This hub joins three wire legs to the end of an axle on one side of a walking toy.

All distances along the axle are from the toy's middle plane.

- Axle: 1.8 mm in diameter, tapering from 17.2 to 17.4 mm to a 1.6 mm tip that ends at 21.0 mm. The tip has a flat 0.5 mm off the axis.
- Legs: 1.2 mm wire, 120 degrees apart in the plane at 22.7 mm, one of them pointing the way the flat faces. Between radii of 1.0 and 2.0 mm each root is flattened to 2.35 mm round the hub by 0.48 mm along the axle; it is round again at 3.4 mm.
- Room: radius 7.5 mm, and from 12 to 27 mm along the axle.
- Torque: up to 10.8 N mm when the hub is jammed.
- Fitted with one push; the leg phase must come right by itself.
- 120,000 a year.

Three legs must be held firmly without three joints to assemble. The hub is therefore moulded in ABS over their roots. The flattened ends can neither turn nor pull out.

The body is 8 mm across and 8 mm long. It tapers both ways from the plane of the legs, where the mould parts. About 1.5 mm of plastic lies between the flattened roots and the floor of the bore.

The bore is blind and 4.4 mm deep, so the axle's end stops the push and sets the legs at 22.7 mm. It grips the tip by 0.02 mm. Its own flat begins with a ramp, which turns the axle into line as it enters, but only from a small angle. More than 51 degrees out (cos 51° = 0.5 / 0.8), the ramp meets the round of the tip and the push jams, so the phase does not come right from any start. The hub must be offered with its flat within some 20 degrees of the axle's. The legs look alike every 120 degrees and the bore is out of sight during the push, so the part as drawn misses this need. It must get a blind hole in its outer end, 1 mm across and 0.5 mm deep, 1.5 mm off the axis on the side of the flat; over 1.1 mm of plastic remains above the roots. A pin in the pushing tool enters the hole, so the hub sits there only one way, and the axle is held with its flat to match. If the flat alone carries 10.8 N mm, its edge sees about 30 MPa, which ABS bears. A wider mouth clears the 1.8 mm part of the axle and guides it in. The outer end is rounded 1.6 mm.

The part in CadQuery (millimetres):

```python
"""Hub. Moulded over the roots of its three legs; the inner face lies on z = 0, and the axle stops on the floor of the bore."""

from math import radians, tan
import cadquery as cq

HOLE_PLAY = 0.1  # of the bore's mouth round the axle, in diameter
DRAFT = 0.6
LEAD_IN = 0.2
AXLE_D, AXLE_L = 1.8, 42
AXLE_TIP_D, AXLE_TIP_L, AXLE_FLAT = 1.6, 3.6, 0.5  # inside a hub; the flat, this far off the axis, clocks the legs
POINT_L = 0.5
HUB_D, HUB_L, HUB_FROM = 8, 8, 16.6
HUB_NOSE_R, HUB_EDGE_R = 1.6, 0.5
LEG_Z, LEGS = 22.7, 3
HUB_GRIP = 0.02  # of the bore on the axle's tip, in diameter
WIRE_D = 1.2
LEG_ROOT_R, PADDLE_L = 1.0, 1.0  # the flattened root that keys a leg in its hub
PADDLE_W, PADDLE_T, PADDLE_RUN_OUT = 1.96 * WIRE_D, 0.4 * WIRE_D, 1.2 * WIRE_D

AXLE_TIP_FROM = AXLE_L / 2 - AXLE_TIP_L
LEG_PLANE = LEG_Z - HUB_FROM


def make_leg():
    """The root of a leg, from its paddle to where the round wire has left the hub."""
    neck = LEG_ROOT_R + PADDLE_L
    rod = (
        cq.Workplane("YZ", origin=(neck + PADDLE_RUN_OUT, 0, LEG_PLANE))
        .circle(WIRE_D / 2)
        .extrude(HUB_D / 2)
    )
    return (
        cq.Workplane("YZ", origin=(neck, 0, LEG_PLANE))
        .slot2D(PADDLE_W, PADDLE_T)
        .extrude(-PADDLE_L)
        .faces(">X")
        .wires()
        .toPending()
        .workplane(offset=PADDLE_RUN_OUT)
        .circle(WIRE_D / 2)
        .loft(ruled=True)
        .union(rod)
    )


depth, mouth = AXLE_L / 2 - HUB_FROM, AXLE_TIP_FROM - HUB_FROM
mouth_r, bore_r, flat = (AXLE_D + HOLE_PLAY) / 2, (AXLE_TIP_D - HUB_GRIP) / 2, AXLE_FLAT - HUB_GRIP / 2
bore = (
    cq.Workplane("XZ")
    .polyline([(0, 0), (mouth_r + LEAD_IN, 0), (mouth_r, LEAD_IN), (mouth_r, mouth),
               (bore_r, mouth + LEAD_IN), (bore_r, depth), (0, depth)])
    .close()
    .revolve(360, (0, 0), (0, 1))
)
# the flat, with a ramp that turns the axle into line
key = (
    cq.Workplane("XZ")
    .polyline([(mouth_r, mouth), (mouth_r, depth), (flat, depth), (flat, mouth + POINT_L)])
    .close()
    .extrude(mouth_r, both=True)
)
bore = bore.cut(key)

# tapers both ways from the plane of the legs
inner_r = HUB_D / 2 - LEG_PLANE * tan(radians(DRAFT))
outer_r = HUB_D / 2 - (HUB_L - LEG_PLANE) * tan(radians(DRAFT))
hub = (
    cq.Workplane("XZ")
    .polyline([(0, 0), (inner_r, 0), (HUB_D / 2, LEG_PLANE), (outer_r, HUB_L), (0, HUB_L)])
    .close()
    .revolve(360, (0, 0), (0, 1))
    .edges(">Z")
    .fillet(HUB_NOSE_R)
    .edges("<Z")
    .fillet(HUB_EDGE_R)
    .cut(bore)
)
leg = make_leg()
for k in range(LEGS):
    hub = hub.cut(leg.rotate((0, 0, 0), (0, 0, 1), k * 360 / LEGS))

result = hub
```
